A robot's battery pack is pushed up into its chassis from below. We need the part that stops it at the top and carries its electrical connector. The datum is the chassis' top face, at the middle of the pack.

- Pack: 136 mm long (x), 48 mm wide, 0.72 kg. Its top stands at +20.
- Two sponge pads, 14 x 14 x 3 mm, at x = ±58, are to be squeezed to 2 mm.
- M3 threads in the chassis at x = ±93, on flats that reach x = ±103 and are 34 mm wide.
- Connector: body 18 x 12 x 6 mm, centred at x = -32, with two 2.2 mm tapping screws 26 mm apart. Its pins work 5 mm below its base, on plates sunk 1.5 mm into the pack.
- A cover lies at +32.
- Load: three times the pack's weight, upward.
- Five a year.

Two heights settle the section. Pads squeezed to 2 mm put the underside at +22. The pins put the connector's base at 20 - 1.5 + 5 = +23.5. The difference is 1.5 mm, so one sheet of that thickness serves both.

The part is a top hat, laser cut from aluminium and bent four times. It is 24 mm wide and 198 mm long, with 140 mm between the legs, which leaves 2 mm at each end of the pack. The feet have 3.4 mm holes for the M3 screws.

The pads sit close to the legs and the screws clamp the feet, so the top hardly bends. The strap is held only at those screws, 35 mm outside the pads. Three times the pack's weight is 21 N, and half of it on that lever gives 371 N mm at most, as if the feet were free to turn and slide. On the 6.4 mm³ that the connector's window leaves, that is 58 MPa, about a third of what aluminium 5052-H32 bears before it yields.

A 17 x 7 mm window lets the three pins through, and two 1.75 mm pilot holes take the connector's screws. With the connector on, the stack ends at +29.5, under the cover.

The part in FreeCAD (millimetres):

```python
"""Battery strap."""

import FreeCAD as App
import Part
from FreeCAD import Vector

CLEAR = {2: 2.2, 2.2: 2.5, 2.5: 2.9, 2.9: 3.3, 3: 3.4, 3.5: 4, 4: 4.5, 5: 5.5}
PILOT = {2: 1.6, 2.2: 1.75, 2.9: 2.3, 3.5: 2.8}  # for tapping screws
SPONGE_GAP = 2
CHASSIS_TOP = 50
FLOOR_TOP = 24
BATTERY = (136, 48, 46)
BATTERY_Y = -66
STRAP_W = 24
DOOR_X = 93
DOOR_EAR = 26
CONTACTS = (18, 12, 6)
CONTACTS_X = -32
CONTACT_SCREWS = 26
SHEET = 1.5


def pair(pitch, at=0):
    return at - pitch / 2, at + pitch / 2


def edges_at(shape, points):
    """The edges across the strap whose middles are at the (x, z) points."""
    return [e for e in shape.Edges
            if any(e.CenterOfMass.distanceToPoint(Vector(x, 0, z)) < 1e-4 for x, z in points)]


STRAP_SCREWS = [(x, BATTERY_Y) for x in pair(2 * DOOR_X)]
DOOR = (2 * DOOR_X + 12, DOOR_EAR)
STRAP_H = FLOOR_TOP + BATTERY[2] + SPONGE_GAP - CHASSIS_TOP

end = DOOR[0] / 2
inner = BATTERY[0] / 2 + 2
outer = inner + SHEET
top = STRAP_H + SHEET

outline = [
    (-end, 0), (-inner, 0), (-inner, STRAP_H), (inner, STRAP_H), (inner, 0), (end, 0),
    (end, SHEET), (outer, SHEET), (outer, top), (-outer, top), (-outer, SHEET), (-end, SHEET),
]
points = [Vector(x, -STRAP_W / 2, z) for x, z in outline]
section = Part.Face(Part.makePolygon(points + points[:1]))
strap = section.extrude(Vector(0, STRAP_W, 0))

# bent at an inside radius of one thickness
inside = [(-outer, SHEET), (-inner, STRAP_H), (inner, STRAP_H), (outer, SHEET)]
outside = [(-inner, 0), (-outer, top), (outer, top), (inner, 0)]
strap = strap.makeFillet(SHEET, edges_at(strap, inside))
strap = strap.makeFillet(2 * SHEET, edges_at(strap, outside))

cuts = [Part.makeCylinder(CLEAR[3] / 2, SHEET, Vector(x, 0, 0)) for x, _ in STRAP_SCREWS]

length, width = CONTACTS[0] - 1, 7
window = Part.makeBox(length, width, SHEET, Vector(CONTACTS_X - length / 2, -width / 2, STRAP_H))
cuts.append(window.makeFillet(2, [e for e in window.Edges if e.BoundBox.ZLength > SHEET / 2]))

cuts += [Part.makeCylinder(PILOT[2.2] / 2, SHEET, Vector(x, 0, STRAP_H))
         for x in pair(CONTACT_SCREWS, CONTACTS_X)]

result = strap.cut(cuts).removeSplitter()
Part.show(result)
```
